A camera's microphone shares a small housing with its loudspeaker, and we want it to hear the room and not the inside of the box. Please design what holds the capsule.

The capsule is 4 mm across and 1.5 mm thick, with two wires from its back. The housing has a round blind socket, 5.4 mm wide and 3 mm deep, open to the rear. In the middle of its floor a sound funnel starts 3 mm wide and leads to a pinhole outside.

The capsule must face the funnel, with no air path round it. It goes in by hand from behind, with its wires on, and stays there without further parts. Apart from handling there is no load. Expect up to about 75 °C inside, and 60,000 a year.

A soft sleeve can seal, hold and damp at once. I choose silicone, which stays soft at 75 °C, and compression mould it.

The outside is 5.65 mm, 0.25 mm more than the socket, so it grips by its own squeeze. A 0.3 mm chamfer at the nose starts it into the hole. The pocket is 3.77 mm wide and has to stretch by 6 % over the 4 mm capsule, which closes the path round it. In place, about 0.7 mm of silicone is left between capsule and housing to damp what the loudspeaker shakes.

The boot is 3 mm long, like the socket. Its nose is a 0.8 mm floor with a 3 mm hole that matches the funnel's mouth, and the capsule rests on the edge of that floor. Behind the capsule 0.7 mm of pocket remains, open at the back for the wires. Every undercut is avoided, so the core draws straight out.

The part in build123d (millimetres):

```python
"""Microphone boot. Its nose is at its origin. It is a little tight in its socket and on the capsule."""

from build123d import *

MIC_D = 4
BOOT_D = 5.4
BOOT_L = 3
BOOT_NOSE = 0.8
BOOT_HOLE = 3
BOOT_GRIP = 0.25
BOOT_STRETCH = 0.06
DOWN = (Align.CENTER, Align.CENTER, Align.MAX)

with BuildPart() as boot:
    Cylinder((BOOT_D + BOOT_GRIP) / 2, BOOT_L, align=DOWN)
    chamfer(boot.edges().group_by(Axis.Z)[-1], 0.3)
    with Locations((0, 0, -BOOT_NOSE)):
        Cylinder(MIC_D / 2 / (1 + BOOT_STRETCH), BOOT_L, align=DOWN, mode=Mode.SUBTRACT)
    Hole(BOOT_HOLE / 2)

result = boot.part
```
